- The hinge between a toggle link and the crank that it drives.
- Measured from the pin's middle, along its axis:
  - Link: lined bush, 25 mm bore, from -10 to 10 mm.
  - Crank: two cheeks with 25 mm holes, from 12.1 to 22.35 mm on each side. An M5 set screw in one cheek bears on the pin at 17.3 mm.
  - Housing walls pass at 24.5 mm on each side.
- Load: 41.7 kN across the pin, at rest, when the toggle is locked.
- Motion: the link swings through up to 37° under lighter load, twice in a 7 to 8 s cycle.
- The pin must push in by hand and come out again for a new bush.
- Greased, inside a closed housing.
- 300 a year.

Bending decides whether 25 mm is enough. Half the load, 20.9 kN, acts about 12.2 mm from each cheek's middle, which makes 254 Nm and 166 MPa. Shear adds 43 MPa. A tough core carries that easily, while the lined bush wants a hard, smooth surface, so I use 16MnCr5, turned, case-hardened and ground.

The pin has one diameter from end to end, so it can be ground centreless in one pass. At 24.97 mm it has 0.03 mm of clearance in a nominal 25 mm hole and slides in by hand.

It is 44 mm long. Each end stops 0.35 mm inside the crank's outer face, clear of the housing, and still fills nearly the whole cheek. Chamfers of 1 mm guide it through the bush without cutting the lining. There is no head or groove; the set screw in the crank holds it.

The model, in build123d:

```python
"""Crank pin."""

import math
from build123d import *

LEAD = 0.5  # lead-in chamfer of holes and small pieces
BIG_LEAD = 1


def half_section(points):
    """The face on Plane.XZ inside (diameter, z) points."""
    corners = [(d / 2, 0, z) for d, z in points]
    return Face(Wire.make_polygon([p for p, q in zip(corners, corners[1:] + corners[:1]) if math.dist(p, q) > 1e-6]))


def turned(outside, bore=None):
    """The half section between an outside profile and a bore, both listed with z rising."""
    bore = bore or [(0, outside[0][1]), (0, outside[-1][1])]
    return half_section([*outside, *reversed(bore)])


def groove_section(groove, mouth):
    """The section of a groove from its root out past the diameter that it is cut into."""
    past = mouth + math.copysign(1, mouth - groove.root)
    end = groove.z + groove.width
    return half_section([(groove.root, groove.z), (past, groove.z), (past, end), (groove.root, end)])


def round_bar(d, start, end, lead=LEAD):
    return [(d - 2 * lead, start), (d, start + lead), (d, end - lead), (d - 2 * lead, end)]


PIN_D = 25
PIN_FIT = 0.03  # off the pins: f7
CRANK_PIN_OUTSIDE = round_bar(PIN_D - PIN_FIT, -22, 22, BIG_LEAD)
outside = CRANK_PIN_OUTSIDE
bore = None
grooves = ()

with BuildPart() as piece:
    revolve(turned(outside, bore), Axis.Z)
    for groove, mouth in grooves:
        revolve(groove_section(groove, mouth), Axis.Z, mode=Mode.SUBTRACT)

result = piece.part
```
